The autosampler's needle arm swings on this carriage, which runs 60 mm up and down between shelves 154.5 mm apart. Positions from the arm's pivot, x right, y back; heights above the arm.

- Two 10 mm rods at (−23, 100), (56, 100), in 12 × 10 bushes.
- Screw nut (−7, 112), height 18; M3 screws 16 apart along y. The screw drives with 40 N.
- Pivot bearings, two 10 × 19 × 5, heights 5 to 24.
- Size-14 stepper (28, 112), face at 14: 22 pilot, 26 square.
- 4 mm gear axle (28, 84.8), gear at 20.3.
- Belt tensioner: M3 (−2, 47), 3 mm grooved pin for its spring (22.1, 33.1).
- Capillary: ribbed 6 mm guide tube (7, 36), M3 clip (63, 76).
- The slide's wall behind, at y = 132. A sensor on it at x = −5, height 11, stands out 2.6 and sees the carriage's back edge at the top of the run.
- Sensors facing down: (−18.7, 30.8) at 14, (0, 26) at 4.2.

The needle pushes up with 18 N, up to 190 mm ahead of the rods. 2,000 a year.

So many seats at different heights in one light piece point to a casting. Milled from solid it would start as a block of over 3 kg. At 2,000 a year a die in A380 pays, and only the seats and screw holes are machined, all from above in one set-up, so pivot and rods come out parallel.

The main danger is jamming. With 18 N at 190 mm, each pair of bushes carries 18 × 190 / spacing. I let two long bosses hang 74 mm below the deck's top, which puts the bush centres 64 mm apart: 53 N, and about 16 N of drag at a friction of 0.15. With the needle's push that makes 34 N, which the screw's 40 N can drive.

The deck is 4 mm thick, with a skirt round its edge and ribs to the hub, so it resists bending without thick sections. The hub's 19 mm seat ends on a lip that carries the lower bearing. The larger bores are cored and walls lean 1 to 3° so the die releases. The roots of skirt, ribs and bosses have radii of 1 mm, as the casting may crack at sharp ones. A note on the casting's drawing asks the same of the short corners that the model leaves sharp: round the pads, at the ends of ribs and skirt, and where the long bosses leave the skirt. Small pads carry the sensors and the clip.

The model, in build123d:

```python
"""Z carriage. The arm's pivot lies at x = 0, y = -90, and the arm's top at z = 151."""

import math
from functools import cache
from build123d import *

def polar(r, angle, centre=(0, 0)):
    return centre[0] + r * math.cos(math.radians(angle)), centre[1] + r * math.sin(math.radians(angle))


def square(pitch, centre=(0, 0)):
    return [(centre[0] + a * pitch / 2, centre[1] + b * pitch / 2) for a in (-1, 1) for b in (-1, 1)]


DRAFT = 1
PIVOT_Y = -90
THETA_TRAVEL = 135
Z_RODS, Z_SPINDLE, Z_MOTOR = [(-23, 10), (56, 10)], (-7, 22), (28, 22)
DECK, SKIRT_Z, GUIDE_Z, HUB_TOP = (165, 169), 155, 95, 175
MODULE = 0.8
PINION_TEETH = 17
GEAR_TEETH = 51
THETA_MOTOR, HUB = Z_MOTOR, (0, PIVOT_Y)
CLUSTER = (THETA_MOTOR[0], THETA_MOTOR[1] - MODULE * (PINION_TEETH + GEAR_TEETH) / 2)
GEAR_Z = (171.3, 176.2)
THETA_FLAG = (35, -8.5)
THETA_HOME = tuple(Vector(THETA_FLAG).rotate(Axis.Z, -90 - THETA_TRAVEL) + Vector(HUB))[:2]
THETA_SIDE = (0, PIVOT_Y + 26)
CARRIAGE_CLIP = (63, -14)
LOOP_WAY = (7, -54)
NUT_PITCH = 16
TENSIONER_L = 16
TENSIONER_PEG = 22.5
PEG_D = 2.6
NECK_D = 1.5
TENSION_SPRING = dict(outer=5, wire=0.6, length=25.5)  # over its hooks; 0.83 N/mm, stretched by 7
MOTORS = {17: dict(side=42.3, length=34, pitch=31), 14: dict(side=35, length=28, pitch=26)}  # NEMA frames
MOTOR_PILOT = 22
WAYS = {s + a: Vector(*(float(s + "1") * (a == b) for b in "XYZ")) for s in "+-" for a in "XYZ"}
INCH_10_32 = 4.83
CONES = {"cone": 90, "seal": 60, "taper": 40}  # full angles in degrees; this part has no conical holes
SLOPES = {kind: 1 / math.tan(math.radians(angle / 2)) for kind, angle in CONES.items()}
PITCH = {2: 0.4, 3: 0.5, 4: 0.7, INCH_10_32: 0.794, 6: 1, 8: 1}
DRILL_POINT, LEAD_IN = 140, 0.3
PRESS = 0.04
BONDED = 0.03
ROOT_R = 1  # at the roots of skirt, ribs and bosses, where a sharp corner may crack; the drawing asks the same of the short corners left sharp here


def point(axis, level, u, v):
    return {"X": (level, u, v), "Y": (u, level, v), "Z": (u, v, level)}[axis]


def rect(u0, u1, v0, v1, r=0):
    return [(u0, v0, r), (u1, v0, r), (u1, v1, r), (u0, v1, r)]


def about(u, v, w, h, r=0):
    return rect(u - w / 2, u + w / 2, v - h / 2, v + h / 2, r)


def corners(outline):
    """Each corner with its radius, the directions in and out, and the angle that it turns to the left."""
    spots = [Vector(*c[:2]) for c in outline]
    for k, c in enumerate(outline):
        a, b = (spots[k] - spots[k - 1]).normalized(), (spots[(k + 1) % len(spots)] - spots[k]).normalized()
        yield spots[k], c[2] if len(c) > 2 else 0, a, b, math.atan2(a.cross(b).Z, a.dot(b))


def inset(outline, by):
    """The outline moved inward."""
    hand, moved = math.copysign(1, sum(c[4] for c in corners(outline))), []
    for p, r, a, b, turn in corners(outline):
        q = p + Vector(-a.Y - b.Y, a.X + b.X) * (hand * by / (1 + a.dot(b)))
        moved.append((q.X, q.Y, r and max(r - by * math.copysign(1, turn * hand), 0.2)))
    return moved


def face(axis, level, outline):
    at, runs = lambda p: point(axis, level, p.X, p.Y), []
    for p, r, a, b, turn in corners(outline):
        reach = r * math.tan(abs(turn) / 2)
        runs.append((p - a * reach, p + (b - a).normalized() * r * (1 / math.cos(turn / 2) - 1) if r else None, p + b * reach))
    edges = []
    for (start, middle, end), (onward, _, _) in zip(runs, runs[1:] + runs[:1]):
        if middle is not None:
            edges.append(Edge.make_three_point_arc(at(start), at(middle), at(end)))
        if (onward - end).length > 1e-6:
            edges.append(Edge.make_line(at(end), at(onward)))
    return Face(Wire(edges))


def pad(axis, start, end, *outlines, draft=0, mode=Mode.ADD):
    """Outlines extruded along an axis. Their sizes hold at start; draft narrows them toward end."""
    lean = abs(end - start) * math.tan(math.radians(draft))
    if draft:
        add([Solid.make_loft([face(axis, start, o).outer_wire(), face(axis, end, inset(o, lean)).outer_wire()], ruled=True) for o in outlines], mode=mode)
    else:
        extrude([face(axis, start, o) for o in outlines], amount=end - start, dir=WAYS["+" + axis], mode=mode)


def pocket(axis, start, end, *outlines, draft=0):
    pad(axis, start, end, *outlines, draft=draft, mode=Mode.SUBTRACT)


def frustum(at, way, d0, d1, length):
    place = Plane(at, z_dir=way)
    return Solid.make_cylinder(d0 / 2, length, place) if d0 == d1 else Solid.make_cone(d0 / 2, d1 / 2, length, place)


def boss(axis, start, end, d, *spots, draft=0, mode=Mode.ADD):
    """Round bosses along an axis, d across at start."""
    way, length = WAYS["+-"[end < start] + axis], abs(end - start)
    add([frustum(point(axis, start, *s), way, d, d - 2 * length * math.tan(math.radians(draft)), length) for s in spots or [(0, 0)]], mode=mode)


def bore(axis, start, end, d, *spots, draft=0):
    boss(axis, start, end, d, *spots, draft=draft, mode=Mode.SUBTRACT)


def holes(kind, d, axis, start, end, *spots, through=False, cored=False):
    """Rows of a hole table. kind: drill, tap, ream, seat (bored, flat floor), sink (flat floor), or one of the cones."""
    return [dict(kind=kind, d=d, way="+-"[end < start] + axis, at=point(axis, start, *s), depth=abs(end - start), through=through, cored=cored) for s in spots or [(0, 0)]]


def pilot(h):
    """Diameter and full depth of the drill that goes ahead of a tap or a reamer."""
    if h["kind"] == "tap":
        return round((h["d"] - PITCH[h["d"]]) * 20) / 20, h["depth"] + 2 * PITCH[h["d"]]
    return (h["d"] - 0.2, h["depth"] + 0.6) if h["kind"] == "ream" else (h["d"], h["depth"])


def machined(table):
    """Cuts the holes of a table."""
    tools = []
    for h in table:
        at, way, d, kind = Vector(h["at"]), WAYS[h["way"]], h["d"], h["kind"]
        profile = [(d / 2 + LEAD_IN, 0), (d / 2, LEAD_IN)] if kind in ("ream", "seat") else [(d / 2, 0)]
        profile += [(d / 2 - h["depth"] / SLOPES.get(kind, math.inf), h["depth"])]
        core, deep = pilot(h)
        if kind in ("drill", "tap", "ream") and not h["through"]:
            profile += [(core / 2, h["depth"]), (core / 2, deep)] * (kind != "drill") + [(0, deep + core / 2 / math.tan(math.radians(DRILL_POINT / 2)))]
        else:
            profile += [(0, h["depth"])]
        tools.append(Solid.revolve(face("Y", 0, [(0, 0)] + profile), 360, Axis.Z).moved(Plane(at, z_dir=way).location))
    add(tools, mode=Mode.SUBTRACT)


def nut_spots(centre):
    return [(centre[0], centre[1] + s * NUT_PITCH / 2) for s in (-1, 1)]


def foot(half):
    """Half the section of a foot that rounds the root of a rib or boss of that half width. It starts 0.02 inside both faces."""
    near = half - 0.02
    return [(0, -1), (near + ROOT_R, -1), (near + ROOT_R, -0.02), (near, -0.02, ROOT_R), (near - 0.06, 1.2), (0, 1.2)]


def round_bosses(level, way, d, *spots, start=0, turn=360):
    """Rounds the roots of bosses that are d across where they leave the deck."""
    ring = Solid.revolve(face("Y", 0, foot(d / 2)), turn, Axis.Z)
    add([ring.moved(Plane((*s, level), x_dir=polar(1, start), z_dir=WAYS[way]).location) for s in spots])


def round_rib(axis, start, end, level, middle, wide=3):
    """Rounds both roots of a rib that hangs from a level and runs along an axis."""
    side = foot(wide / 2)[1:-1]
    pad(axis, start, end, [(middle + u, level - v, *r) for u, v, *r in side] + [(middle - u, level - v, *r) for u, v, *r in side[::-1]])


def tensioner(pivot, swing, pull):
    """The places on a tensioner whose roller presses on the back of a belt; its lever points along swing and its spring along pull, in degrees."""
    hook = polar(-PEG_D / 2 - TENSION_SPRING["wire"], pull, polar(TENSIONER_PEG, swing, pivot))
    anchor = polar(TENSION_SPRING["length"] - NECK_D / 2 - TENSION_SPRING["wire"], pull, hook)
    return dict(pivot=pivot, roller=polar(TENSIONER_L, swing, pivot), hook=hook, anchor=anchor, swing=swing, pull=pull)


THETA_TENSIONER = tensioner((-2, -43), 21.3, -82)
CARRIAGE = [(-19, PIVOT_Y - 19, 7), (19, PIVOT_Y - 19, 7), (19, PIVOT_Y + 19, 6), (34, -48, 8), (34, -18, 8), (65.5, -1, 9), (65.5, 21, 8), (47, 24, 4), (47, 40, 4),
            (8, 40, 4), (3, 38, 4), (-17.5, 38, 8), (-33, 20, 9), (-33, -1, 9), (-13, -20, 8), (-13, PIVOT_Y + 27, 4), (-19, PIVOT_Y + 19, 4)]
CLIP_LUG = [(CARRIAGE_CLIP[0] + x, CARRIAGE_CLIP[1] + y, 3) for x, y in ((-17, -5), (5, -5), (5, 4), (-4, 14), (-17, 14))]  # its back slants away from the capillary, which is coiled behind it
HUB_LIP, AXLE_SEAT, GUIDE_WAIST = SKIRT_Z + 1, GEAR_Z[0] - 0.1, (GUIDE_Z + DECK[1]) / 2
CARRIAGE_HOLES = (holes("ream", 12, "Z", DECK[1], GUIDE_Z, *Z_RODS, through=True, cored=True) + holes("seat", 19 + BONDED, "Z", HUB_TOP, HUB_LIP, HUB, cored=True)
                  + holes("seat", MOTOR_PILOT + 0.1, "Z", *DECK[::-1], THETA_MOTOR, through=True, cored=True)
                  + holes("drill", 3.4, "Z", *DECK[::-1], *square(MOTORS[14]["pitch"], THETA_MOTOR), through=True)
                  + holes("ream", 4, "Z", AXLE_SEAT, DECK[0] - 3, CLUSTER, through=True) + holes("ream", 3 - PRESS / 2, "Z", DECK[1], DECK[0] - 2, THETA_TENSIONER["anchor"], through=True)
                  + holes("tap", 3, "Z", DECK[1], DECK[0] - 2, *nut_spots(Z_SPINDLE), through=True) + holes("tap", 3, "Z", DECK[1], DECK[0] - 3, THETA_TENSIONER["pivot"])
                  + holes("tap", 3, "Z", *DECK[::-1], CARRIAGE_CLIP, through=True))


@cache
def carriage_casting():
    under, top = DECK
    with BuildPart() as carriage:
        pad("Z", top, SKIRT_Z, CARRIAGE, draft=1.5)
        with BuildPart(mode=Mode.SUBTRACT) as room:  # the motor's seat is cut 0.02 deeper, so that no radius ends in its plane
            pad("Z", SKIRT_Z, under - 0.02, [(u, v, max(r, 2)) for u, v, r in inset(CARRIAGE, 2.8)], draft=3)
            fillet(room.edges().group_by(Axis.Z)[-1], ROOT_R)
        pocket("Z", SKIRT_Z, under, rect(THETA_MOTOR[0] - 19.5, THETA_MOTOR[0] + 22, THETA_MOTOR[1] - 18.5, THETA_MOTOR[1] + 22), draft=3)
        pad("Z", under, SKIRT_Z + 1, rect(-13, 34, -20.5, -17.5), rect(-1.5, 1.5, PIVOT_Y + 10, 10), rect(-17.5, 17.5, PIVOT_Y - 1.5, PIVOT_Y + 1.5), draft=3)
        boss("Z", top, GUIDE_Z, 18.6, *Z_RODS, draft=DRAFT)  # long enough for the needle's overhung load not to jam the bushes
        pad("Z", top, under, rect(THETA_HOME[0] - 4, -11, THETA_HOME[1] - 5.5, THETA_HOME[1] + 5.5, 1), draft=3)  # carries the theta sensor
        pad("Z", top, under, CLIP_LUG, draft=3)  # carries the capillary's clip
        pad("Z", under, SKIRT_Z + 0.2, about(*THETA_SIDE, 11.4, 7.4, 1), draft=3)  # carries the sensor for the arm's vane
        pad("Z", under, SKIRT_Z + 1, [(0, THETA_SIDE[1]), (LOOP_WAY[0] + 5.5, THETA_SIDE[1], 4), (LOOP_WAY[0] + 5.5, LOOP_WAY[1] + 5.5, 5), (0, LOOP_WAY[1] + 5.5)], draft=3)
        pad("Z", under, SKIRT_Z + 1, [(54, -5.5), (64, 0, 8), (64, 19.8, 7), (52, 21.8)], [(-26, 25.8), (-31.5, 19.5, 7.5), (-31.5, -0.4, 7.5), (-26, -5.5)], draft=3)
        boss("Z", top, SKIRT_Z, 26, HUB, draft=1.5)
        boss("Z", top, HUB_TOP, 26, HUB, draft=2)
        boss("Z", top, AXLE_SEAT, 8.6, CLUSTER, draft=3)
        boss("Z", under, under - 3, 8.6, CLUSTER, draft=3)
        boss("Z", under, under - 2, 7, *nut_spots(Z_SPINDLE), THETA_TENSIONER["anchor"], draft=3)
        boss("Z", under, under - 6, 7, THETA_TENSIONER["pivot"], draft=3)
        # radii at the roots of ribs and bosses; those of the long bosses stay inside the skirt
        round_rib("X", -11, 32, under, -19)
        round_rib("Y", PIVOT_Y + 10, 9.5, under, 0)
        round_rib("X", -17, 17, under, PIVOT_Y)
        for rod, start in zip(Z_RODS, (120, 300)):
            round_bosses(under, "-Z", 18.45, rod, start=start, turn=240)
        round_bosses(under, "-Z", 25.8, HUB)
        round_bosses(under, "-Z", 8.6, CLUSTER)
        round_bosses(under, "-Z", 7, *nut_spots(Z_SPINDLE), THETA_TENSIONER["anchor"], THETA_TENSIONER["pivot"])
        round_bosses(top, "+Z", 26, HUB)
        round_bosses(top, "+Z", 8.6, CLUSTER)
        for end in (GUIDE_Z, top):
            bore("Z", end, GUIDE_WAIST, 11.5, *Z_RODS, draft=1.3)
        bore("Z", HUB_TOP, HUB_LIP, 18.4, HUB, draft=2)
        bore("Z", HUB_LIP, SKIRT_Z, 16, HUB, draft=3)
        bore("Z", top, under, 21.4, THETA_MOTOR, draft=3)
        bore("Z", top, under - 2, 11, Z_SPINDLE, draft=3)
        bore("Z", top, SKIRT_Z, 7, LOOP_WAY, draft=2)  # narrows to 6.1, and grips the ribs of the capillary's guide tube
    return carriage.part


with BuildPart() as carriage:
    add(carriage_casting())
    machined(CARRIAGE_HOLES)

result = carriage.part
```
